A saw head tilts through 90° at the tip of its arm, and this is the pivot. The arm's tip is a fork of two 5 mm side plates, 80 mm over the outside, each with a 20 mm hole. Between them sits the head's hub with two bronze bushes of 20 mm bore, each 30 mm long and starting 0.5 mm from a side plate.

The tilt cylinder can load the pivot with 14 kN. Movement must take place in the bushes; the thin side plates would wear. A 5 mm thick keeper is welded to one side plate, its face 10.8 mm from the axis. A 28 mm cap with an M10 x 20 bolt closes the other side. Chips, rain and vibration; it must come out for service. 200 a year.

Each side plate takes 7 kN. On a 20 mm pin that is 70 MPa of pressure in the 5 mm plate and 12 MPa in a bush. Taking each bush's load at its middle, 18 mm from the plate's middle, the pin bends to about 170 MPa, even where it is bored for the bolt. That suits 42CrMo4, which can also be hardened for the bushes to run on.

To stop it turning in the fork, the 5 mm head has one flat, 10.5 mm from the axis. It lies 0.3 mm off the keeper. The shank is 19.94 mm, for a running fit, and 81 mm long under the head, 1 mm more than the fork. A shank of 80 mm would leave nothing for a welded fork that comes out a few tenths wide: the cap would meet the side plate before the pin's end, and its bolt would squeeze the plates. At 81 mm the cap bears on the pin's end; with that 1 mm of end play the keeper still covers 4 mm of the head. The M10 thread is 24 mm deep; the bolt uses 15. The pin is turned from bar, hardened, ground and zinc-plated.

The part in CadQuery (millimetres):

```python
"""Head pin."""

import math
import cadquery as cq

ARM_W = 80
PIN_PLAY = 0.06
PIN_HEAD = 5
PIN_FLAT = 0.5
PIN_THREAD = {20: 10}
PIN_THREAD_L = 24


def tan(degrees):
    return math.tan(math.radians(degrees))


def pin(d, length):
    r, tap = (d - PIN_PLAY) / 2, PIN_THREAD[d]
    shank = cq.Workplane("XY").circle(r).extrude(-length).faces("<Z").edges().chamfer(1)
    head = cq.Workplane("XY").circle(d / 2 + 4).extrude(PIN_HEAD).faces(">Z").edges().chamfer(1)
    flat = cq.Workplane("XY").box(d, 2 * d, PIN_HEAD, centered=(False, True, False)).translate((d / 2 + PIN_FLAT, 0, 0))
    return (
        shank.union(head.cut(flat))
        .cut(tapped_blind(tap, PIN_THREAD_L).translate((0, 0, -length)))
    )


TAP_DRILL = {10: 8.5}
TAP_RUN_OUT, DRILL_POINT = 6, 140


def tapped_blind(d, length):
    """A blind thread into the plane's normal, with the drilled run-out and the drill's point."""
    core, deep = TAP_DRILL[d] / 2, length + TAP_RUN_OUT
    return (
        cq.Workplane("XZ")
        .polyline([(0, 0), (d / 2, 0), (d / 2, length), (core, length), (core, deep), (0, deep + core / tan(DRILL_POINT / 2))])
        .close()
        .revolve(360, (0, 0, 0), (0, 1, 0))
    )


PINS = {  # diameter, length
    "head": (20, ARM_W + 1),  # the cap bears on the pin's end, not on the fork
}

result = pin(*PINS["head"])
```
